- Ring that pulls a busbar and cables together, indoors. 30,000 a year.
- Datum: centre of the face carrying the backing plate; X along the bar, Y along the cables, Z up.
- Bar: 12 wide in Y, up to 10 thick. It enters from below, rests at Z 3, can rise 0.6 and is located in Y.
- Backing plate: slides in from +Y at Z 0; 23.8 wide, lower edges rounded to 2.3. Its top edges have rebates 0.9 wide, floor at Z 2.2, from Y -14.5 to 12 when home. It draws out 24 and must stay captive.
- Pressure blocks: 23.4 wide, sliding in Z; ears with inner faces at Y ±12.95.
- Yoke: four lugs 5.4 wide and 9.1 deep at Y ±5, pulling up at Z 74.5 and dropping 9.6 when slack. Its hooks' inner faces stand at X ±15.1.
- Pull: up to 27 kN; a spanner takes the torque.

The bar has to enter through the floor, yet the floor must carry 27 kN. So a 12.5 mm window runs through the floor and up both plates, leaving two straps of 6.25 mm for the backing plate to bridge.

The frame is 3 mm S355 strip, blanked and bent to a U, 24 mm inside and 30 mm outside. This fits between the blocks and the yoke's hooks. Slots of 6.3 x 18.7 mm give the lugs side play and their drop. They are pierced after bending so that both plates line up, and the web between them is 3.7 mm, wider than the sheet.

Once the backing plate is in, a nib is staked from each plate at Y 9.5 to 11.5. It stands 0.8 mm out from the plate, 0.2 mm above the rebate's floor.

The least section is 73 mm² for both plates, so 27 kN gives 370 MPa. S355 yields at about 26 kN. A stronger strip of the same thickness is needed for the full load.

The part in build123d (millimetres):

```python
"""Frame. Z counts from the floor's underside, so the brief's Z 0 lies at Z 3 (SHEET) here."""

from build123d import *

SHEET = 3
FRAME_W, FRAME_D, FRAME_H = 30, 25, 84
GAP = FRAME_W - 2 * SHEET
BEND_R = 2.4  # the tightest bend that the strip bears
CORNER_R = 1.5
BAR_W = 12
WINDOW_W, WINDOW_H, WINDOW_R = BAR_W + 0.5, 20.5, 0.8
SLOT_W, SLOT_PITCH, SLOT_FOOT, SLOT_TOP, SLOT_R = 6.3, 10, 58.8, 77.5, 1.2
NOTCH_R, NOTCH_DEPTH = 8, 1.6
STAKE_Y, STAKE_W, STAKE_OUT, STAKE_H, STAKE_CUT = 9.5, 2, 0.8, 1, 0.4  # a nib staked from each rear leg holds the slide down
SLIDE_PLAY = 0.2
REBATE_H = 0.8
BLEND_R = 2
staked = True

with BuildPart() as frame:
    with BuildSketch(Plane.XZ) as section:
        Rectangle(FRAME_W, FRAME_H, align=(Align.CENTER, Align.MIN))
        with Locations((0, SHEET)):
            Rectangle(GAP, FRAME_H, align=(Align.CENTER, Align.MIN), mode=Mode.SUBTRACT)
        fillet(section.vertices().group_by(Axis.Y)[1], BEND_R)
        fillet(section.vertices().group_by(Axis.Y)[0], BEND_R + SHEET)
    extrude(amount=FRAME_D / 2, both=True)
    fillet(frame.edges().filter_by(Axis.X).group_by(Axis.Z)[-1], CORNER_R)
    with BuildSketch(Plane.YZ):
        RectangleRounded(WINDOW_W, 2 * WINDOW_H, WINDOW_R)
        with Locations((0, (SLOT_FOOT + SLOT_TOP) / 2)), GridLocations(SLOT_PITCH, 0, 2, 1):
            RectangleRounded(SLOT_W, SLOT_TOP - SLOT_FOOT, SLOT_R)
        with Locations((0, FRAME_H - NOTCH_DEPTH + NOTCH_R)):
            Circle(NOTCH_R)
    extrude(amount=FRAME_W, both=True, mode=Mode.SUBTRACT)
    fillet(frame.edges().filter_by(Axis.X).group_by(Axis.Z)[-1].filter_by_position(Axis.Y, -NOTCH_R, NOTCH_R), BLEND_R)
    if staked:
        z = 2 * SHEET - REBATE_H + SLIDE_PLAY
        for side in (1, -1):
            leg = Plane((side * GAP / 2, STAKE_Y + STAKE_W / 2, z), x_dir=(side, 0, 0), z_dir=(0, -side, 0))
            with BuildSketch(leg):
                Polygon((0, STAKE_H), (STAKE_CUT, STAKE_H), (0, STAKE_H + 2 * STAKE_H * STAKE_OUT / STAKE_CUT), align=None)
            extrude(amount=STAKE_W / 2, both=True, mode=Mode.SUBTRACT)
            with Locations(leg):
                Box(STAKE_OUT, STAKE_H, STAKE_W, align=(Align.MAX, Align.MIN, Align.CENTER))

result = frame.part
```
